A racing quadcopter's body has a deck and a floor 20 mm apart, and one part must serve as both, the floor being turned over about x. In mm from its centre, M3 screws hold the arms at (±14.6, ±53.3), (±19.1, ±41.1), (±24.0, ±56.8) and (±28.5, ±44.5), boards use a 30.5 square, and side walls press into 16 x 2.5 slots at (±19.5, 0). The floor carries M3 posts at (±16, 82.5) and 7 x 1.5 bracket tabs at (±10, 77). The deck takes a camera mount's M3 foot at (0, -60), screwed from below through the floor, and must end by y = -70 to clear a pilot camera. It bears a battery on 12 mm straps and a 50 N knock at y = 92. Weight matters, grass is damp, and glass and carbon fibre are barred. We need 200 a year.

The two roles want different ends. The +y end runs to a blunt point at 92.5 mm and carries the posts and tab slots. The other is cut at y = -61, with a narrow tongue to -64.5 for the foot. Turned over, the 10 x 15 mm window at y = 64 comes under that foot and passes its 5.7 mm screw head.

I mill it from 1.5 mm 7075-T6 sheet and anodise it. The knock bends the overhanging tail most beside that window, where about 42 mm of width remains: 50 x 34 / (42 x 1.5² / 6) = 108 MPa, against about 500.

Two 45 x 26 mm recesses, 0.7 mm deep on the inner face, save about 3.5 g. The rim, the arm roots and the band round the main window stay full. The board holes fall in the 0.8 mm skin, which I accept for light boards. Strap slots are 2.5 mm wide, and the shortest has a 12 mm straight.

The part in build123d (millimetres):

```python
"""Main plate. The deck and, turned over end for end, the lower plate."""

import math
from build123d import *

MOTOR_X, MOTOR_Y = 100, 77.5
ARM_SWEEP = 20
CORNERS = [(1, -1), (-1, -1), (-1, 1), (1, 1)]  # front left, front right, rear right, rear left
HOLE = 3.2
LEAD_IN = 0.3
SKIN, POCKET_R = 0.8, 2
RECESS, RECESS_Y = (45, 26), 22.5
PLATE_T = 1.5
WAIST, SHOULDER, TAIL_ROOT, TAIL_CORNER, TAIL_TIP = (25, 29), (34.5, 41.5), (25, 68), (23, 89), (0, 92.5)
CUT_END = 61  # the other end is cut off just past the arm roots
TONGUE_TIP, TONGUE_ROOT, MOUNT_FOOT = (4, -64.5), 7.5, (0, -60)  # the camera mount's rear foot, over the lower plate's nose window
PLATE_R, INSIDE_R = 2, 1.5
STACK_PITCH = 30.5  # standard flight controller pattern, M3, for 36 mm boards
POST_AT, SPARE_HOLE_AT = (16, 82.5), (17.5, 30.5)
MAIN_WINDOW, MID_WINDOW, TAIL_WINDOW = (29.5, 17), (10, 18), (10, 15)
MID_WINDOW_Y, TAIL_WINDOW_Y = 28.5, 64
SLOT_W, TIE_SLOT_X, MID_SLOT_L, TAIL_SLOT_L = 2.5, 10, 19.5, 14.5
SIDE_SLOT_X, SIDE_SLOT_L = 19.5, 16
TAB_SLOT_AT, TAB_SLOT_SPAN, TAB_SLOT_W, TAB_SLOT_END = (10, 77), 7, 1.6, (4.5, 2)  # for a 1.5 mm bracket
ROOT_XS = (78.5, 88.5)
ROOT_Y = 6.5


def both(*points):
    """Each point and its mirror image across x = 0."""
    return [(side * x, y) for x, y in points for side in (1, -1)]


def four(x, y):
    return [(sx * x, sy * y) for sx, sy in CORNERS]


def polar(radius, angle):
    return radius * math.cos(math.radians(angle)), radius * math.sin(math.radians(angle))


def symmetric(*half):
    """The outline whose right half runs through these points, from -y to +y."""
    return [*half, *((-x, y) for x, y in reversed(half) if x)]


def arm_place(sx, sy, z=0):
    along, across = polar(1, ARM_SWEEP)
    return Location((sx * MOTOR_X, sy * MOTOR_Y, z), (0, 0, math.degrees(math.atan2(-sy * across, -sx * along))))


def on_arm(sx, sy, x, y):
    """A point of an arm in the frame's plan; +y is toward the waist on every arm."""
    point = (arm_place(sx, sy) * Pos(x, sx * sy * y)).position
    return point.X, point.Y


ARM_ROOT_HOLES = [(x, side * ROOT_Y) for x in ROOT_XS for side in (1, -1)]
ROOT_HOLES = [on_arm(*corner, *hole) for corner in CORNERS for hole in ARM_ROOT_HOLES]


def tab_slots(y):
    """A pair of slots with relieved ends for the tabs of a pilot camera's bracket."""
    with BuildSketch() as slots:
        with Locations(both((TAB_SLOT_AT[0], y))):
            Rectangle(TAB_SLOT_SPAN, TAB_SLOT_W)
            with GridLocations(TAB_SLOT_SPAN, 0, 2, 1):
                SlotOverall(*TAB_SLOT_END, rotation=90)
    return slots.sketch


def at_height(z, points):
    return [(x, y, z) for x, y in points]


def plate_recesses():
    """On the side toward the bay; the rim, the band round the main window and the arm roots stay full."""
    with BuildSketch() as recesses:
        with Locations((0, RECESS_Y), (0, -RECESS_Y)):
            RectangleRounded(*RECESS, POCKET_R)
    return recesses.sketch


cut_x = SHOULDER[0] + (TAIL_ROOT[0] - SHOULDER[0]) * (CUT_END - SHOULDER[1]) / (TAIL_ROOT[1] - SHOULDER[1])
with BuildPart() as plate:
    with BuildSketch() as plan:
        Polygon(*symmetric(TONGUE_TIP, (TONGUE_ROOT, -CUT_END), (cut_x, -CUT_END), (SHOULDER[0], -SHOULDER[1]), (WAIST[0], -WAIST[1]), WAIST, SHOULDER, TAIL_ROOT, TAIL_CORNER, TAIL_TIP), align=None)
        fillet(plan.vertices(), PLATE_R)
    extrude(amount=PLATE_T)
    with BuildSketch():  # windows
        RectangleRounded(*MAIN_WINDOW, INSIDE_R)
        with Locations((0, MID_WINDOW_Y), (0, -MID_WINDOW_Y)):
            RectangleRounded(*MID_WINDOW, SLOT_W)
        with Locations((0, TAIL_WINDOW_Y)):
            RectangleRounded(*TAIL_WINDOW, PLATE_R)
    extrude(amount=PLATE_T, mode=Mode.SUBTRACT)
    with BuildSketch():  # slots for straps and ties
        with Locations(four(TIE_SLOT_X, MID_WINDOW_Y)):
            SlotOverall(MID_SLOT_L, SLOT_W, rotation=90)
        with Locations(both((TIE_SLOT_X, TAIL_WINDOW_Y))):
            SlotOverall(TAIL_SLOT_L, SLOT_W, rotation=90)
        with Locations(both((SIDE_SLOT_X, 0))):
            SlotOverall(SIDE_SLOT_L, SLOT_W, rotation=90)
    extrude(amount=PLATE_T, mode=Mode.SUBTRACT)
    extrude(tab_slots(TAB_SLOT_AT[1]), amount=PLATE_T, mode=Mode.SUBTRACT)
    with Locations(at_height(PLATE_T, [*ROOT_HOLES, *four(STACK_PITCH / 2, STACK_PITCH / 2), *four(*SPARE_HOLE_AT), *both(POST_AT), (0, TAB_SLOT_AT[1])])):
        CounterSinkHole(HOLE / 2, HOLE / 2 + LEAD_IN, counter_sink_angle=90)
    with Locations(MOUNT_FOOT):  # the foot bears on its rim, and the screw comes from below
        Hole(HOLE / 2)
    extrude(plate_recesses(), amount=PLATE_T - SKIN, mode=Mode.SUBTRACT)

result = plate.part
```
